Four of these hold a welded wire basket on the rim of a plastic ball bucket. Take the centre of the basket's lowest wire, 4 mm thick, as datum. That wire rests on the rim, which is 3 thick; the rim's edge stands 0.5 to 0.7 outside the datum, and its underside is free for about 6 inward from the edge. The basket slides on from the front and must not bind, also after an 80 micron coating. When its rear wire is forced over a catch, each of the two rear hooks is pulled up against the rim with about 45 N. The yearly need is 20,000.

A piece of 3 mm S235 wire with one bend does this job, and it welds to the basket's wire without any fitting. It is bent on a wire former, then welded and powder coated with the basket.

The upright leg lies against the outside of the 4 mm wire and sinks in by 0.55 at the weld. It passes the rim's edge and turns in below it on a 3 mm radius. The lower leg ends 4.5 inside the datum, so about 5 mm of it lies under the rim. The bare gap below the rim is 0.6, which leaves room for the coating on both wires and still lets the basket slide.

With 45 N at the very tip, the lever to the upright leg is 7.45 mm: 335 N mm on a 3 mm wire is 127 MPa, about half the steel's yield.

CAD program (FreeCAD, mm):

```python
"""Hook."""

import FreeCAD as App
import Part
from FreeCAD import Vector

BUCKET_WALL = 3
RING_WIRE_D, UPRIGHT_D = 4, 3
HOOK_REACH, HOOK_GAP = 4.5, 0.6  # inward of the foot ring, and below the rim
SET_DOWN = 0.55  # crossed wires sink into each other as they are welded


def hook(diameter, bend_radius):
    """Down the outside of the foot ring, past the bucket's rim and in under it."""
    outside, bottom = (RING_WIRE_D + UPRIGHT_D) / 2 - SET_DOWN, -RING_WIRE_D / 2 - BUCKET_WALL - HOOK_GAP - UPRIGHT_D / 2
    top = RING_WIRE_D / 2
    centre = Vector(outside - bend_radius, 0, bottom + bend_radius)

    upright = Part.makeCylinder(diameter / 2, top - centre.z, Vector(outside, 0, centre.z))

    section = Part.Face(Part.Wire(Part.makeCircle(diameter / 2, Vector(outside, 0, centre.z))))
    bend = section.revolve(centre, Vector(0, 1, 0), 90)

    foot = Part.makeCylinder(diameter / 2, centre.x + HOOK_REACH, Vector(centre.x, 0, bottom), Vector(-1, 0, 0))

    return upright.multiFuse([bend, foot]).removeSplitter()


result = hook(UPRIGHT_D, UPRIGHT_D)
Part.show(result)
```
